When an installer opens the wiring bay of a solar inverter, this part must keep hands and spanners off the fuse and most of the relays and bars, yet let the fuse be seen and leave the cable studs at y 102 open. From the case's middle (x), underside (y) and back (z), it is held on M4 pillars ending at z 156, at (40, 182), (188, 182), (40, 236), (188, 236), (−186, 200), (−128, 165) and (−128, 236); the fuse starts at y 154, the signal board at x −74 to 30, y 158 to 238 needs its sockets free, and a push button's leads need the corner left of x −155 above y 236. The 20,000 a year go in through an opening x ±195 that ends at a crossbar at y 272, and a channel on the cover comes down to z 162.

All seven pillars end at one height, so a flat sheet does the job, and a steel-rule die cuts it complete. Polycarbonate is clear and doesn't shatter when a spanner knocks it. The V0 grade puts itself out if something arcs behind it. The sheet is 1.5 mm thick, which leaves 4.5 mm to the cover's channel for the screw heads.

The outline is 387 × 114. It passes the 390 mm opening without tilting. The lower edge, at y 150, lies 4 mm below the fuse's end and well above the cable studs. The upper edge stops 8 mm short of the crossbar, too narrow a gap for a 12 mm finger.

A notch 113 wide and 76 high bares the signal board's sockets. The strip of 38 mm left above it keeps both halves in one piece, so there is one part to remove. A second notch, 38 × 28, frees the upper left corner for the button's leads. There the gap to the crossbar is 36 mm, and the battery's plus bar lies bare straight behind it, over 18 mm of its width and 70 mm back, next to the fuse's upper end. The lower edge is open behind, so a slanted finger or spanner can reach the fuse's lower end too. The need to keep hands and spanners off the fuse is therefore missed. A clear snap-on cap must be added over the fuse, its bolts and the plus bar as far as its bend at y 255; between the bolt heads and the sheet it has 61 mm of room. With or without the cap, the bare studs demand that battery, grid, generator and solar strings are switched off before the bay is opened, and that the studs are proved dead before a hand goes in. The screw holes are 4.5 mm.

CAD program (OpenSCAD, mm):

```openscad
// Guard. Clear dead front over the fuse and most of the bars and relays; the terminals, the signal board's sockets
// and the corner for the button's leads lie open.
// The origin is the sheet's lower left corner, on its back face: x -193, y 150, z 156 in the case.

$fn = 96;
eps = 0.01;

CLEAR_4 = 4.5;  // ISO 273 medium

function grid(xs, ys) = [for (y = ys, x = xs) [x, y]];

GUARD_PILLARS = grid([40, 188], [182, 236]);
BARS_X = -128;
GUARD = [-193, 194, 150, 264];  // left, right, bottom, top
GUARD_T = 1.5;
GUARD_LEGS = [[-186, 200], [BARS_X, 165], [BARS_X, GUARD_PILLARS[3][1]]];
GUARD_WINDOWS = [  // over the comms board, and for the button's leads
    [-80, 33, GUARD[2] - eps, 226],
    [GUARD[0] - eps, -155, 236, GUARD[3] + eps]
];
CORNER_R = 4;

// rectangle from [left, right, bottom, top]
module area(b) {
    translate([b[0], b[2]])
        square([b[1] - b[0], b[3] - b[2]]);
}

// rounds outer and inner corners alike
module round_corners(r) {
    offset(r = r) offset(r = -2 * r) offset(delta = r)
        children();
}

module outline() {
    round_corners(CORNER_R)
        difference() {
            area(GUARD);
            for (w = GUARD_WINDOWS)
                area(w);
        }
}

module drill(points, d) {
    for (p = points)
        translate(p)
            circle(d = d);
}

module guard() {
    translate([-GUARD[0], -GUARD[2], 0])
        linear_extrude(height = GUARD_T)
            difference() {
                outline();
                drill(concat(GUARD_PILLARS, GUARD_LEGS), CLEAR_4);
            }
}

guard();
```
